Two circuit boards travel with the removable plastic front of a delivery robot, and that front has no threads of its own. Something must hold them inside its nose. Measure from the middle of the mounting place.
- The place is flat 3 mm ABS, 185 mm wide, and reaches 76 mm up and down. Nothing may show or pierce through to the outside.
- The boards measure 80 × 120 mm, stand upright side by side, and have their centres at x ±44.
- Each board sits on four spacers with M3 studs 5 mm long, at ±35 and ±55 mm from its own centre.
- Boards and plugs weigh well under a kilogram. The robot rolls over door sills all day.
- One per robot, 50 a year.

The skin may not be pierced, so the carrier is bonded to it and has to bring its own threads. A flat plate does both.

The spacers' studs are 5 mm long, and a bonded plate has a closed back. I take 6.35 mm 5052-H32: the studs end inside the metal and never press on the plastic, and 5 mm of M3 thread holds a board easily.

The plate covers just the two boards, 168 × 120 mm, and fits the flat place with 8 mm to spare at each side. Eight tapped holes follow the board pattern.

Two windows of 52 × 88 mm take out 45 % of the plate. What is left is a frame, 14 to 16 mm wide outside and 36 mm in the middle, which carries the threads and the adhesive. Outline and windows are laser-cut. The eight core holes, 2.5 mm in 6.35 mm plate, are too small for a clean laser cut, so they are drilled, then tapped M3.

CAD program (CadQuery, mm):

```python
"""Board carrier. Bonded inside the shell's nose."""

import cadquery as cq

THICK = 6.35
SONAR_BOARD = (80, 120)
BOARD_MARGIN = 5
CARRIER_PITCH = 88
SIDES = (1, -1)


def corners(width, height):
    return [(s * width / 2, t * height / 2) for t in SIDES for s in SIDES]


def board_holes(size, centre=(0, 0)):
    return [(centre[0] + x, centre[1] + y) for x, y in corners(size[0] - 2 * BOARD_MARGIN, size[1] - 2 * BOARD_MARGIN)]


w, h = CARRIER_PITCH / 2 + SONAR_BOARD[0] / 2, SONAR_BOARD[1] / 2
carrier = cq.Workplane("XY").rect(2 * w, 2 * h).extrude(THICK).edges("|Z").fillet(4)

for s in SIDES:
    holes = (
        cq.Workplane("XY")
        .pushPoints(board_holes(SONAR_BOARD, (s * CARRIER_PITCH / 2, 0)))
        .circle(3 / 2)
        .extrude(THICK)
    )
    window = (
        cq.Workplane("XY")
        .center(s * (18 + w - 14) / 2, 0)
        .rect(w - 14 - 18, 2 * (h - 16))
        .extrude(THICK)
        .edges("|Z")
        .fillet(8)
    )
    carrier = carrier.cut(holes).cut(window)

result = carrier
```
